Students will drift this quadcopter into walls, and each rotor needs something that touches first. Sizes are from the motor's axis, with x pointing away from the craft.

- The propeller's tips turn at 76 mm radius, 40 mm above this part's top face.
- A flat wall can come from any direction within 45° of x.
- The part lies under a motor of 27.7 mm diameter, on a flat seat. M3 screws pass through on crossed spans of 15 to 19 mm, along x and y.
- A 6 mm clip on the motor's shaft turns just below the motor's face.
- Air leaves the motor by 4 mm holes on the diagonals, 8.8 mm out.
- Reach is at most 115 mm, for the storage tray.
- It will be broken and replaced often, so it must be cheap.
- 8,000 a year, plus spares.

A part that is meant to break should cost little, so the guard is one flat piece of 1.6 mm FR4, routed and clamped by the motor's own screws.

The rim's outer radius is 85.5 mm, 9.5 mm outside the blade tips. It covers about 127°, more than the 90° from which a flat wall can come. Rim and edge spokes are 2.5 mm wide, to save mass and block little of the propeller's wash. The middle spoke is 4 mm, as it takes a head-on knock straight to the motor. Fillets of 2.5 mm ease the corners where the spokes meet the hub and where the middle spoke meets the rim.

The 13 mm radius hub has slots for the screws, an 8 mm hole that clears the clip by 1 mm, and four drilled vents.

Being flat has a price. If the craft leans more than about 13° towards the wall, a blade touches first, because the rim is so far below it.

CAD program (FreeCAD, mm):

```python
"""Guard."""

import math

import FreeCAD as App
import Part
from FreeCAD import Vector

ARM_ANGLES = (0, 90, 180, 270)  # quarter turns from x, to space the vents
SHEET = 1.6
CORNER_R = 1.2  # the least inside radius of a routed plate
M3_HOLE = 3.2
MOTOR_SPAN = (15, 19)  # motor face: slots for the 16 x 19 mm M3 pattern
MOTOR_EYE = 8  # clears the shaft's clip
VENT_D, VENT_AT = 4, 8.8  # cooling air leaves between the screws, through motor base, guard and seat
GUARD_R, GUARD_ARC, GUARD_RIM = 85.5, 127, 2.5
GUARD_SPOKE, GUARD_MID_SPOKE = 2.5, 4
GUARD_FOCUS = 4  # the edge spokes meet this far outboard of the axis
GUARD_HUB_R = 13
GUARD_FILLET = 2.5
LEAD_ANGLE = 45


def polar(radius, angle):
    return radius * math.cos(math.radians(angle)), radius * math.sin(math.radians(angle))


VENTS = [polar(VENT_AT, LEAD_ANGLE + a) for a in ARM_ANGLES]  # in the motor, the leads take the place of one; which one depends on how it is turned


def motor_face():
    """The openings under a motor, alike in seat and guard."""
    r = M3_HOLE / 2
    near, far = MOTOR_SPAN[0] / 2, MOTOR_SPAN[1] / 2
    slot = Part.Face(Part.Wire([
        Part.LineSegment(Vector(near, -r, 0), Vector(far, -r, 0)).toShape(),
        Part.Arc(Vector(far, -r, 0), Vector(far + r, 0, 0), Vector(far, r, 0)).toShape(),
        Part.LineSegment(Vector(far, r, 0), Vector(near, r, 0)).toShape(),
        Part.Arc(Vector(near, r, 0), Vector(near - r, 0, 0), Vector(near, -r, 0)).toShape(),
    ])).extrude(Vector(0, 0, SHEET))
    slots = [slot.rotated(Vector(0, 0, 0), Vector(0, 0, 1), 90 * i) for i in range(4)]
    return [Part.makeCylinder(MOTOR_EYE / 2, SHEET)] + slots


def guard_fan(radius, inset):
    """The sector between the outer edges of the two edge spokes, drawn in by inset."""
    x, y = polar(GUARD_R, GUARD_ARC / 2)
    angle = math.atan2(y, x - GUARD_FOCUS)
    apex = GUARD_FOCUS + (inset - GUARD_SPOKE / 2) / math.sin(angle)
    # where the edge from the apex meets the arc
    x, y = polar(radius, math.degrees(angle - math.asin(apex * math.sin(angle) / radius)))
    tip, low, high = Vector(apex, 0, 0), Vector(x, -y, 0), Vector(x, y, 0)
    fan = Part.Wire([
        Part.LineSegment(tip, low).toShape(),
        Part.Arc(low, Vector(radius, 0, 0), high).toShape(),
        Part.LineSegment(high, tip).toShape(),
    ])
    return Part.Face(fan).extrude(Vector(0, 0, SHEET))


def upright_edges(shape):
    return [e for e in shape.Edges if abs(e.CenterOfMass.z - SHEET / 2) < 0.01]


whole, inside, openings = guard_fan(GUARD_R, 0), guard_fan(GUARD_R - GUARD_RIM, GUARD_SPOKE), motor_face()
mid_spoke = Part.makeBox(GUARD_R - GUARD_RIM / 2, GUARD_MID_SPOKE, SHEET, Vector(0, -GUARD_MID_SPOKE / 2, 0))
hub = Part.makeCylinder(GUARD_HUB_R, SHEET)
guard = whole.cut(inside).multiFuse([mid_spoke, hub]).removeSplitter()

guard = guard.makeFillet(GUARD_FILLET, [
    e for e in upright_edges(guard)
    if abs(e.CenterOfMass.y) > 1
    and (e.CenterOfMass.x > GUARD_R - 2 * GUARD_RIM or e.CenterOfMass.x < GUARD_HUB_R)
])
guard = guard.makeFillet(CORNER_R, [e for e in upright_edges(guard) if abs(e.CenterOfMass.y) > GUARD_R / 2])

vents = [Part.makeCylinder(VENT_D / 2, SHEET, Vector(x, y, 0)) for x, y in VENTS]
guard = guard.cut(openings + vents)

result = guard
Part.show(result)
```
